A soft heater is squeezed round a mug by an outer band, and this part is the band. Two jaws pull its ends together.

Measured from the mug's axis, closed:
- The heater's foam backing has an outside radius of 49.9 mm, is 126 mm long and covers 316 degrees, with its gap at the top. It is cemented in.
- The jaws' facing sides stand 16 mm to the front and back of the axis, and their tops are 73 mm above it. Their upper edges are relieved by at least 2.5 mm.
- Each jaw has two M4 threads in its top, 26 mm from the centre and 82 mm apart. A clamping strip 12 mm wide lies under the screw heads.
- The rear jaw moves back 34 mm at every mug, and the band should help to open it.
- The pull is 230 N in normal use and 360 N if set too tight.
- A mug handle 16 mm wide stands in the gap.
- 6,000 a year.

Tension hardly matters: 360 N on 126 × 0.5 mm is under 6 MPa. Bending at every mug does, so the band is thin and springy, 0.5 mm of 301 stainless in spring temper. I estimate up to 0.6% strain when it is set too tight, about 1,050 MPa, which ordinary stainless wouldn't survive. That figure needs testing.

The strip is cut flat, rolled to fit round the foam and folded up into two legs. The legs rest against the jaw faces, leaving 31 mm between them for the handle. Each then folds outward into a flange that lies on the jaw and reaches to the outer edge of the clamping strip. Four 4.5 mm holes take the screws.

Hard strip cracks in a tight fold, so the inside radius is 2 mm, four thicknesses, and it stays within the jaws' relieved edges. Roll and legs are formed short of the closed shape, so the band springs open by itself.

CAD program (CadQuery, mm):

```python
"""Wrap shell."""

from math import cos, radians, sin
import cadquery as cq

FRONT_X = 153.5
FRONT_W = 43
FRONT_TOP = 186
WRAP_X, WRAP_Z, WRAP_L, WRAP_GAP = 191, 113, 126, 22  # gap: degrees each side of the top
BORE_R = 39  # inside of the heater, closed and without a mug
LINER_T, PLY_T, MAT_T, SPONGE_T, SHELL_T, SHELL_R = 0.3, 0.5, 1, 9, 0.5, 2
PLY_R = BORE_R + LINER_T
BOND = 0.1  # the uncured silicone that closes round the wire, out to the edges
MAT_R = PLY_R + PLY_T + BOND
SPONGE_R = MAT_R + MAT_T
WRAP_R = SPONGE_R + SPONGE_T + SHELL_T
JAW_GAP = 2 * (WRAP_X - FRONT_X) - FRONT_W
THUMB_X, THUMB_PITCH = JAW_GAP / 2 + 10, 82
RETAINER_W = 12

a = radians(WRAP_GAP)
top = FRONT_TOP - WRAP_Z  # underside of the flanges
end = THUMB_X + RETAINER_W / 2

# centres of the two bends on each side
bend_x = JAW_GAP / 2 + SHELL_R
low_z = (WRAP_R + SHELL_R - bend_x * sin(a)) / cos(a)
high_z = top - SHELL_R


def bend_points(wrap_r, bend_r):
    """The points where one face of the sheet changes between straight and round, from the wrap to the flange."""
    return [
        (wrap_r * sin(a), wrap_r * cos(a)),
        (bend_x - bend_r * sin(a), low_z - bend_r * cos(a)),
        (bend_x - bend_r, low_z),
        (bend_x - bend_r, high_z),
        (bend_x, high_z + bend_r),
        (end, high_z + bend_r),
    ]


inner_r = WRAP_R - SHELL_T
outer = bend_points(WRAP_R, SHELL_R)
inner = bend_points(inner_r, SHELL_R + SHELL_T)

# one half of the bent sheet, then its mirror image
shell = (
    cq.Workplane("XZ")
    .moveTo(0, -WRAP_R)
    .threePointArc((WRAP_R, 0), outer[0])
    .lineTo(*outer[1])
    .tangentArcPoint(outer[2], relative=False)
    .lineTo(*outer[3])
    .tangentArcPoint(outer[4], relative=False)
    .lineTo(*outer[5])
    .lineTo(*inner[5])
    .lineTo(*inner[4])
    .tangentArcPoint(inner[3], relative=False)
    .lineTo(*inner[2])
    .tangentArcPoint(inner[1], relative=False)
    .lineTo(*inner[0])
    .threePointArc((inner_r, 0), (0, -inner_r))
    .close()
    .extrude(WRAP_L / 2, both=True)
    .mirror("YZ", union=True)
)

# thumbscrew holes in the flanges
shell = (
    shell.copyWorkplane(cq.Workplane("XY", origin=(0, 0, top + SHELL_T)))
    .rarray(2 * THUMB_X, THUMB_PITCH, 2, 2)
    .hole(4.5, 2 * SHELL_T)
)

result = shell
```
